The lower run of an energy chain must lie beside a gantry beam, above a trolley that passes underneath.

Datum: the beam's top face and its inner edge, distances inward.
- The beam is 100 mm wide. Posts leave 2,370 mm of its length free.
- The chain is 68 mm wide, with its middle at 63 mm. It runs 2,440 mm from its fixed end at full travel; the last 200 mm may hang free.
- Two M4 x 10 screws hold the fixed end by its 4 mm thick foot, 46 and 80 mm inward and 100 mm from the nearer post.
- The trolley's end plate passes underneath, 45 to 55 mm inward and up to 31 mm above the beam's top.
- The arm that pulls the chain passes at 117 mm and stands higher than the chain.
- Chain and leads weigh about 5 kg. One shelf for each line, ten lines a year.

The chain has to lie over a moving plate and stop short of a moving arm, which leaves a narrow place for its support. A Z-section fits: a foot on the beam, a web, and a ledge that reaches out over the trolley.

It is laser-cut from 4 mm S235 and folded twice. The ledge's top is 38 mm above the beam and its underside 34 mm, so the trolley's plate passes with 3 mm to spare. The 10 mm screws spoil that: they stand out 2 mm below the ledge, and the one at 46 mm lies over the plate, which leaves only 1 mm. They must be changed to M4 x 8, which end flush with the underside. The ledge ends 110 mm inward, 7 mm before the arm, and carries the chain's full width.

The web stands 20 mm in from the beam's edge, and the 50 mm foot lies wholly on the beam, where it is welded. The length of 2,300 mm fits between the posts. The load is slight; the 4 mm also gives the two M4 threads more than five turns, so no nuts are needed under the ledge.

The part in build123d (millimetres):

```python
"""Chain shelf. Origin on the beam's top, midway between the posts and in the middle of the web, which is 20 mm outward from the beam's inner edge; x runs outward, so inward is -x."""

import math
from collections import namedtuple
from build123d import *

Z = Vector(0, 0, 1)
SIDES = (-1, 1)
Link = namedtuple("Link", "wide high wall pitch window")
POST_X = 1450
SHELF_L, SHELF_Y, SHELF_X, SHELF_RISE, SHELF_T = 2300, 3755, (-130, 50), 38, 4  # x from its web
SHELF_WEB_X = POST_X - 30
BIG_LINK = Link(68, 35, 8, 50, 28)
TRAVEL_CHAIN_X = 1337
TRAVEL_CHAIN_Y = (2640, 3380)
CHAIN_FOOT = 60


def folded(plane, points, thick):
    """Section of a sheet that is bent along a middle line, with an inside radius of one thickness."""
    with BuildSketch(plane) as section:
        with BuildLine():
            FilletPolyline(*points, radius=1.5 * thick)
            offset(amount=thick / 2, side=Side.BOTH, closed=True)
        make_face()
        for end, inner in ((points[0], points[1]), (points[-1], points[-2])):
            way = Vector(end) - Vector(inner)
            with Locations(Location(end, math.degrees(math.atan2(way.Y, way.X)))):
                Rectangle(thick, 2 * thick, align=(Align.MIN, Align.CENTER), mode=Mode.SUBTRACT)
    return section.sketch


def drill(d, points, way, depth, mode=Mode.SUBTRACT):
    """Holes that start at the points and run along way."""
    with Locations(*[Plane(p, z_dir=way).location for p in points]):
        Cylinder(d / 2, depth, align=(Align.CENTER, Align.CENTER, Align.MIN), mode=mode)


def shelf_line():
    t = SHELF_T / 2
    return [(SHELF_X[1], t), (0, t), (0, SHELF_RISE - t), (SHELF_X[0], SHELF_RISE - t)]


def chain_foot_screws():
    return [(TRAVEL_CHAIN_X + s * BIG_LINK.wide / 4, TRAVEL_CHAIN_Y[0] + CHAIN_FOOT / 2) for s in SIDES]


with BuildPart() as shelf:
    extrude(folded(Plane.XZ, shelf_line(), SHELF_T), SHELF_L / 2, both=True)
    drill(4, [(x - SHELF_WEB_X, y - SHELF_Y, SHELF_RISE) for x, y in chain_foot_screws()], -Z, SHELF_T)

result = shelf.part
```
